On top of a black household robot sits a round turret, and this trim piece is its one metallic accent, seen from above in every room and wiped with a damp cloth. It lies in a flat-bottomed recess 67.2 mm in diameter and 0.8 mm deep, whose rim is 0.9 mm wide, and it may stand up to 1 mm above that rim; it carries no load of its own but passes on a 100 N press by hand to the recess floor. It is glued to that floor, which is a PC-ABS roof 1.6 mm thick over an open room 64.8 mm across, held up only round its edge. The yearly need is 200,000.

A metallic look on a light, thin piece points to plated plastic. The disc is injection moulded in plating-grade ABS and then chromed, about 20 µm thick. It is 67 mm across, so 0.1 mm remains all round in the recess and the plating still fits.

At 1.1 mm thick it stands 0.3 mm above the rim. Its whole underside is flat and is glued to the recess floor, so a press goes straight through it. The floor sags a little under the hand, and the disc bends with it. Glued all over, the two act as one plate 2.7 mm thick: 100 N on a patch 20 mm across stresses it to about 17 MPa, even if its edge were free to tilt, and ABS bears about 40 MPa. Under the hand the chrome is squeezed, not stretched.

A plain mirror surface would show every slight wave of the moulding. Twenty-two concentric grooves, 1.45 mm apart and 0.12 mm deep, break up the reflection. They are shallow V shapes, open upward, so they leave the mould without slides and a cloth reaches their bottoms.

The model, in FreeCAD:

```python
"""Cap disc."""

import FreeCAD as App
import Part
from FreeCAD import Vector

CAP_D = 69


def turned(*profile):
    """A profile of (radius, height) turned about an upright axis."""
    points = [Vector(r, 0, z) for r, z in profile]
    face = Part.Face(Part.makePolygon(points + points[:1]))
    return face.revolve(Vector(0, 0, 0), Vector(0, 0, 1), 360)


def make_cap_disc():
    thick, r = 1.1, CAP_D / 2 - 1
    rings = [p for k in range(22, 0, -1) for p in ((1.45 * k + 0.35, thick), (1.45 * k, thick - 0.12), (1.45 * k - 0.35, thick))]
    return turned((0, 0), (r, 0), (r - 0.05, thick), *rings, (0, thick))


result = make_cap_disc()
Part.show(result)
```
